Two of these rods in each model helicopter's rotor head pass steering from a lever below the blades to the flybar above them. Seen along the blade, with the upper ball as datum, the lower ball lies 57 mm down and 17.6 mm to one side. A blade grip, 17 mm in diameter, crosses the rod's plane squarely, its axis 32 mm straight below the upper ball. Both ends take M2 ball links, into which the rod reaches to 8.5 mm from the ball's centre; each link covers the rod up to 17 mm from there. The worst load is a stalled servo, about 17 N along the line of the balls. 20,000 a year.

A straight rod would pass 9.4 mm from the grip's axis. The grip and half the rod need 9.5 mm, so it would rub. One bend of 30° takes the rod round the grip, with about 6 mm to spare.

The legs are 26 and 35.5 mm from the balls to the knee, which gives 59.5 mm between centres. The bend's radius is 6 mm, three times the wire's thickness. The lower leg still has 15.9 mm of straight wire, enough for a 12 mm thread.

The knee stands 7.5 mm off the line of pull, so 17 N bends the 2 mm wire with about 160 MPa. The last turns of bare thread near the lower link see about 300 MPa, so the 304 wire has to be bought hard-drawn, not annealed. It needs no coating. The M2 threads are die-cut.

CAD program (OpenSCAD, mm):

```openscad
// Flybar rod. A pushrod with one bend, toward +Y; the lower ball lies on the origin.

$fn = 96;

ROD_D = 2;
ROD_SETBACK = 8.5;
FLYBAR_ROD_LEGS = [26, 35.5];  // from each ball to the knee that takes the rod round the blade grip
FLYBAR_ROD_BEND = 30;
ROD_BEND_R = 6;
FLYBAR_ROD_FEEDS = [for (leg = FLYBAR_ROD_LEGS) leg - ROD_SETBACK - ROD_BEND_R * tan(FLYBAR_ROD_BEND / 2)];
eps = 0.01;

// Straight rod along +X
module leg(length) {
    rotate([0, 90, 0])
        cylinder(d = ROD_D, h = length);
}

module knee() {
    rotate([0, 0, -90])
        rotate_extrude(angle = FLYBAR_ROD_BEND)
            translate([ROD_BEND_R, 0])
                circle(d = ROD_D);
}

module rod() {
    union() {
        translate([ROD_SETBACK, 0, 0])
            leg(FLYBAR_ROD_FEEDS[0] + eps);

        // Centre of the bend
        translate([ROD_SETBACK + FLYBAR_ROD_FEEDS[0], ROD_BEND_R, 0]) {
            knee();
            rotate([0, 0, FLYBAR_ROD_BEND])
                translate([-eps, -ROD_BEND_R, 0])
                    leg(FLYBAR_ROD_FEEDS[1] + eps);
        }
    }
}

rod();
```
